Keep the cold of a centrifuge chamber in, and support the chamber's bowl. Heights are from the bench, radii from the rotor axis, y to the rear.

Outside is a steel ring of 134 mm inner radius on a steel floor at z = 100. Inside is the bowl: underside at z = 120.5, rim underside at z = 209.5. A cooling coil round it reaches a radius of 120.5 mm from z = 128 upward. The coil's two 6 mm ends rise at x = ±45, y = 117.5 and leave to the rear at z = 203, after a bend of 14 mm radius on the pipe's centreline. The motor's opening in the floor has a 46 mm radius.

An 8 mm drain at (85, -35) has a collar 20 mm across and 6 mm high under the bowl. An 8 mm sensor sits at (-75, -35). Screw heads 3.3 mm high stand on the floor at (±88, ±88). The chamber can go to -11 °C and gets wet. Build rate is 4,000 a year.

Bowl and coil go in from above after the foam is in place, so the insulation is one open cup. It is moulded foam, and every wall is drafted to leave the tool.

The floor is 20.5 mm thick and carries the bowl. The side wall is about 13 mm, all that the ring and coil leave. Its outside grows from a radius of 133 mm at the bottom to 134.2 mm at the top, so it drops in easily and ends lightly pressed against the steel.

The coil's ends stand outside the round cavity. A pocket 98 mm wide at the rear makes room for them, and two notches, open at the top, let the pipes drop in already bent. The foam is thinnest behind this pocket, which is the weak spot for heat and condensation. The bends set the notches' depth. Floors at z = 197 would clear the level pipes by 3 mm, but the underside of each bend is at z = 194.9 where it crosses the pocket's rear wall, so it would run about 2 mm into the foam's inner edge. The floors are therefore at z = 194, which leaves 0.9 mm under the bend there.

A recess 21.5 mm wide and 6.5 mm deep takes the drain's collar. Four pockets, 4 mm deep, clear the screw heads, so the cup lies flat on the floor.

The model, in CadQuery:

```python
"""Insulation."""

import math

import cadquery as cq

SHUT_OFF = 4  # degrees, where a mould's core shuts on its cavity
DRAIN, PROBE, DRAIN_FLANGE = (85, -35), (-75, -35), (20, 8.2, 6)
POSTS = [(x, y) for x in (-88, 88) for y in (-88, 88)]
BOWL_R = 113
BOWL_T = 1.5
BOWL_FLOOR = 122
BOWL_TOP = 211
GUARD_R = 134
GUARD_Z = 100
MOTOR_HOLE = 46
PIPE_D = 6
RISER_X = 45
PIPE_Z = 203
NOTCH_DEPTH = 9  # below the level pipes' centreline, so that their bends clear the foam
EVAPORATOR = dict(radius=BOWL_R + BOWL_T + PIPE_D / 2, pitch=6.5, turns=5, z=131)


def rods(places, z, d, length, end_d):
    """Upright cones from z, that end at end_d."""
    cone = cq.Solid.makeCone(d / 2, end_d / 2, length)
    return cq.Workplane("XY", origin=(0, 0, z)).pushPoints(places).eachpoint(cone)


def rounded(width, height, radius):
    return cq.Sketch().rect(width, height).vertices().fillet(radius).reset()


def pipe_notches():
    """Tongues of the core, which form the cold pipes' ways out of the foam."""
    spread = 2 * 16 * math.tan(math.radians(SHUT_OFF))
    return (
        cq.Workplane("XY", origin=(RISER_X, GUARD_R - 6, PIPE_Z - NOTCH_DEPTH))
        .rect(8, 18)
        .workplane(offset=16)
        .rect(8 + spread, 18 + spread)
        .loft(combine=True)
        .mirror("YZ", union=True)
    )


r, floor, top = EVAPORATOR["radius"], BOWL_FLOOR - BOWL_T, BOWL_TOP - BOWL_T

foam = (
    cq.Workplane("XZ")
    .polyline([
        (MOTOR_HOLE, GUARD_Z),
        (GUARD_R - 1, GUARD_Z),
        (GUARD_R + 0.2, top),
        (r + 3.6, top),
        (r + 2.6, floor),
        (MOTOR_HOLE + 0.5, floor),
    ])
    .close()
    .revolve(360, (0, 0, 0), (0, 1, 0))
    # the corner between the floor and the inner wall
    .edges("%CIRCLE")
    .edges(cq.selectors.RadiusNthSelector(2))
    .fillet(6)
)

# room for the risers
draft = 85 * math.tan(math.radians(0.6))
riser_room = (
    cq.Workplane("XY", origin=(0, r - 16, EVAPORATOR["z"] - 4))
    .placeSketch(
        rounded(2 * RISER_X + 8, 40, 4),
        rounded(2 * RISER_X + 8 + 2 * draft, 40 + 2 * draft, 4 + draft).moved(cq.Location(cq.Vector(0, 0, 85))),
    )
    .loft()
)

flange_depth = DRAIN_FLANGE[2] + 0.5
result = (
    foam.cut(riser_room)
    .cut(pipe_notches())
    .cut(rods([DRAIN, PROBE], GUARD_Z, 8.1, 25, end_d=8.6))
    .cut(rods([DRAIN], floor - flange_depth, DRAIN_FLANGE[0] + 1, flange_depth, end_d=DRAIN_FLANGE[0] + 1.5))
    .cut(rods(POSTS, GUARD_Z, 12, 4, end_d=11))
)
```
